A floor-cleaning robot runs on two motor wheels, each turning on a fixed axle. This part closes the wheel's inboard side and carries one of its two bearings. 400 are needed a year.

Datum: the rim's inboard face on the wheel axis, positive into the wheel.
- Rim: 154 mm bore, eight M5 threads on a 170 mm circle.
- Bearing 6004 (42 × 12 mm), from +2 to +14. Its outer ring turns with the wheel.
- Lip seal 20 × 35 × 7 mm between the bearing and the outside air, from −6 to +1.
- Magnetic encoder ring, 50 mm bore, from +9 to +13, turning with the wheel.
- The tyre's steel band, 190 mm outside, ends at the rim face and must not creep off.
- Radial load on the bearing: 420 N standing, 1,300 N in a shock.
- Room: 98 mm radius at the rim face, and back to −17.
- Wet floors, grit and detergent.

The bearing must run true to the rim while the cover keeps water out, so this is a turned part. It is made from a sawn slice of 6061-T6 in two chuckings, drilled, then powder coated with the fits masked.

The flange is 192 mm across and 6 mm thick. It reaches 1 mm beyond the 190 mm tyre band all round and so traps it. A spigot of 153.94 mm, 3 mm long, centres the cover in the rim. Its 0.06 mm of play would let water past, so the flange is bedded in sealant on the rim. Spigot and bearing seat face the same way, so one chucking can cut both.

The seat is bored to 41.98 mm for a press fit, because the outer ring turns while the load stands still. Behind it the bore drops to 35 mm for the seal, which leaves a 3.5 mm shoulder for the bearing. The 1,300 N shock gives only 1300 / (42 × 12) = 2.6 MPa in the seat. The boss around it is 50 mm outside, so the encoder ring fits straight on it.

The model, in FreeCAD:

```python
"""Inner cover. z points into the wheel, but counts from the rim's middle: the rim's inboard face is at z = -32."""

import math
import FreeCAD as App
import Part
from FreeCAD import Vector

RIM_BORE = 154
RIM_W = 64
COVER_D = 192
COVER_PCD = 170
COLLAR_Z = (-18, -8)
BEARING_D, BEARING_W, SEAL_D = 42, 12, 35  # 6004


def sin(a):
    return math.sin(math.radians(a))


def cos(a):
    return math.cos(math.radians(a))


def ring_of(pcd, count, start=0):
    return [(pcd / 2 * cos(start + 360 * k / count), pcd / 2 * sin(start + 360 * k / count)) for k in range(count)]


def holes(d, at=((0, 0),), z0=-500, z1=500):
    return [Part.makeCylinder(d / 2, z1 - z0, Vector(x, y, z0)) for x, y in at]


def turned(*profile):
    """A profile of (radius, z) revolved about an upright axis."""
    points = [Vector(r, 0, z) for r, z in profile]
    face = Part.Face(Part.makePolygon(points + points[:1]))
    return face.revolve(Vector(0, 0, 0), Vector(0, 0, 1), 360)


COVER_BOLTS = ring_of(COVER_PCD, 8, 22.5)
SPIGOT_D = RIM_BORE - 0.06
SPIGOT_Z = RIM_W / 2 - 3
BEARING_Z = (COLLAR_Z[0] - BEARING_W, RIM_W / 2)
HOUSING_R = BEARING_D / 2 - 0.01  # N7
INNER_Z = -38
INNER_BACK = [(24.5, COLLAR_Z[0]), (25, COLLAR_Z[0] - 0.5), (25, -SPIGOT_Z), (SPIGOT_D / 2 - 0.5, -SPIGOT_Z), (SPIGOT_D / 2, -SPIGOT_Z - 0.5), (SPIGOT_D / 2, -RIM_W / 2), (COVER_D / 2, -RIM_W / 2)]
INNER_FACE = [(COVER_D / 2 - 1, INNER_Z), (COVER_D / 2, INNER_Z + 1)]
INNER_BORE = [(HOUSING_R + 0.5, COLLAR_Z[0]), (HOUSING_R, COLLAR_Z[0] - 0.5), (HOUSING_R, BEARING_Z[0]), (SEAL_D / 2, BEARING_Z[0]), (SEAL_D / 2, INNER_Z)]

cover = turned(*INNER_FACE, *INNER_BACK[::-1], *INNER_BORE)
result = cover.cut(holes(5.5, COVER_BOLTS))
Part.show(result)
```
